- Joins roller chain to a lifting carriage or to its counterweight.
- Chain: 10A, 15.875 mm pitch. Its connecting link has a 5.08 mm pin and 13.7 mm between the plates. The next link's rounded end comes to 8.3 mm from that pin.
- On the counterweight one length of chain ends above and one below, on the same line, with their pins 31.75 mm apart.
- Two M8 threaded rods or bolts, parallel to the chain and 21 mm to either side of it, take the pull.
- Pull: up to 1.6 kN, when the brake holds.
- One piece for all places; 600 a year.

The pull must pass from the chain's middle to two bolts evenly, so that neither is bent. That gives a cross: a bar 60 x 15 mm, with a tongue above and one below. On the counterweight both tongues are used, and one chain pulls straight on the other; elsewhere one stays free.

The tongues are 12.7 mm wide, leaving about 0.5 mm on each side in the link. They end 7.5 mm beyond the eye, 0.8 mm short of the next link. The eyes are 5.2 mm. I cut the outline by laser from 15.88 mm S355 plate, drill the eyes across it and tap the bar M8 through its 15 mm height.

Half the pull on each bolt bends the bar beside the tongue with 800 N x 14.65 mm = 11.7 N m, about 20 MPa. The pin presses its eye with 1,600 / (5.08 x 12.7) = 25 MPa.

The model, in build123d:

```python
"""Chain yoke."""

from functools import cache
from build123d import *

LINK_PITCH = 15.875
YOKE_W = 60
YOKE_H = 15
YOKE_T = 15.88
YOKE_BOLT_X = 21
TONGUE_W = 12.7
YOKE_EYE = 5.2
X, Y, Z = Vector(1, 0, 0), Vector(0, 1, 0), Vector(0, 0, 1)
SIDES = (1, -1)
LOW = (Align.CENTER, Align.CENTER, Align.MIN)


def at(point, axis=Z, x=None):
    """A place whose z points along axis."""
    return Plane(origin=point, z_dir=axis, x_dir=x).location


def pin(start, axis, d, length, mode=Mode.ADD):
    with Locations(at(start, axis)):
        Cylinder(d / 2, length, align=LOW, mode=mode)


@cache
def make_chain_yoke():
    """Either tongue stands between the plates of a connecting link, whose pin goes through its eye."""
    with BuildPart() as yoke:
        with BuildSketch() as plan:
            Rectangle(YOKE_W, YOKE_H)
            Rectangle(TONGUE_W, 2 * LINK_PITCH + YOKE_H)
            fillet(plan.vertices(), 0.5)
        extrude(amount=YOKE_T)
        for s in SIDES:
            pin((-TONGUE_W / 2, s * LINK_PITCH, YOKE_T / 2), X, YOKE_EYE, TONGUE_W, Mode.SUBTRACT)
            pin((s * YOKE_BOLT_X, -YOKE_H / 2, YOKE_T / 2), Y, 8, YOKE_H, Mode.SUBTRACT)
    return yoke.part


result = make_chain_yoke()
```
